Where the fixed front pane of a cabinet meets a side wall at a right angle, this piece ties the two together, because a door hinged to the front pane's lower edge gets tugged by its users. From the outer corner of the panes, each 9 mm thick and of clear polycarbonate, an M5 fixing passes through each pane 25 mm from the corner, and the front pane ends 26 mm below the fixings. The front pane lies on the wall's front edge and stops 2.5 mm short of the wall's outer face. Its hole is a slot open to that side, and the wall's edge is notched 8.5 mm deep behind it, so that a fixing can slide in sideways. A tug puts up to 15 N forward on the joint; the outside is wiped with ethanol, and two per cabinet make 1,200 a year.

It is a plain angle outside the corner, laser cut from 2 mm DC01 and bent once. Steel takes pressed-in M5 studs, so the outside stays flat and only nuts show within. Tumbling and a black powder coat protect it from wiping.

Each leg is 34 mm long overall. That leaves 7 mm from the stud's centre to the edge, about the least for pressing in. The bracket is 26 mm high, so it reaches 13 mm below the fixings and stays clear of the pane's lower edge.

A 15 N tug acts 25 mm from the bend: 375 N mm on a modulus of 26 x 2² / 6 = 17.3 mm³, or 22 MPa, far below yield.

The part in build123d (millimetres):

```python
"""Corner bracket. Ties the front pane to a side wall; its origin is their outer corner, level with the fixings; y runs up along the corner, z forward."""

from build123d import *

STEEL = 2
PANE, LINER = 6, 3
GLAZING = PANE + LINER
WALL_X = 366
CORNER_H = 26
CORNER_LEG = 34
CORNER_STUD_AT = (341, -16)
CORNER_STUDS = [Pos(CORNER_STUD_AT[0] - WALL_X, 0, 0), Pos(0, 0, CORNER_STUD_AT[1] - GLAZING) * Rot(0, 90, 0)]  # on the corner bracket


def bent(points, t, outer_radii=None):
    """Section of bent sheet: one face follows the points, and the metal lies to their right."""
    near = [Vector(p) for p in points]
    sides = [(b - a).cross(Vector(0, 0, 1)).normalized() for a, b in zip(near, near[1:])]
    far = [p + (a + b) * (t / (1 + a.dot(b))) for p, a, b in zip(near, sides[:1] + sides, sides + sides[-1:])]
    with BuildSketch() as section:
        Polygon(*far, *near[::-1], align=None)
        for k, radius in enumerate(outer_radii or [2 * t] * (len(points) - 2), 1):
            outside, inside = (near[k], far[k]) if sides[k - 1].cross(sides[k]).Z < 0 else (far[k], near[k])
            fillet(section.vertices().sort_by_distance(outside)[0], radius)
            fillet(section.vertices().sort_by_distance(inside)[0], radius - t)
    return section.sketch


with BuildPart() as bracket:
    with BuildSketch(Plane.XZ):
        add(bent([(0, STEEL - CORNER_LEG), (0, 0), (STEEL - CORNER_LEG, 0)], STEEL))
    extrude(amount=CORNER_H / 2, both=True)
    with Locations(*CORNER_STUDS):
        Hole(2.5, 2 * STEEL)  # for clinch studs M5

result = bracket.part
```
